- Holds a cocked blade carriage against its drive spring until a rod pushes the pin down.
- Datum: underside of a fixed 3 mm aluminium deck; heights from there.
- Carriage: has an upright pocket, 4.0 mm in diameter, from 1 to 9 below the deck. The pin slides in it on a coil spring of 3.5 outside diameter, which needs at least 2.5 of length.
- Deck: has a through slot 3.2 wide and 4.6 long. The pin must catch in it by 1 mm or more, and must not rise further than the slot needs.
- Rod: 2.5 mm diameter, comes down through the slot to 0.5 below the deck's underside.
- Between catches the pin's top slides along the underside for 14 mm.
- Load: 1.7 N sideways.
- 50,000 cycles, run dry.
- 3,000 a year.

The load is tiny, but the edge that catches must stay sharp for 50,000 releases. I turn the pin from stainless 420, harden it, and grind it where it slides.

It has two steps. The lower body is 3.95 mm across, 0.05 under the pocket, and 3.3 long. When the pin is up, 2.3 mm of it is still guided. Its shoulder meets the deck's underside and limits the rise, so no separate stop is needed.

The upper step is 2.5 mm across, which passes the 3.2 slot freely and matches the rod. It is 1.2 high with only a 0.1 chamfer, so 1.1 mm of straight side catches. The rod goes 0.5 below the deck, so release has that much to spare.

The whole pin is 4.5 long. At its lowest it leaves the spring 4.0 mm.

The part in OpenSCAD (millimetres):

```openscad
// Latch pin, upright. z = 0 is its lower end; with the pin up, the deck's underside is at z = LATCH_L.

$fn = 96;

LATCH_D = 4;
LATCH_L = 3.3;
CATCH_D = 2.5;
CATCH_H = 1.2;

LATCH_R = LATCH_D / 2 - 0.025;

CHAMFER = 0.1;

rotate_extrude()
    polygon([
        [0, 0],
        [LATCH_R, 0],
        [LATCH_R, LATCH_L],
        [CATCH_D / 2, LATCH_L],
        [CATCH_D / 2, LATCH_L + CATCH_H - CHAMFER],
        [CATCH_D / 2 - CHAMFER, LATCH_L + CATCH_H],
        [0, LATCH_L + CATCH_H]
    ]);
```
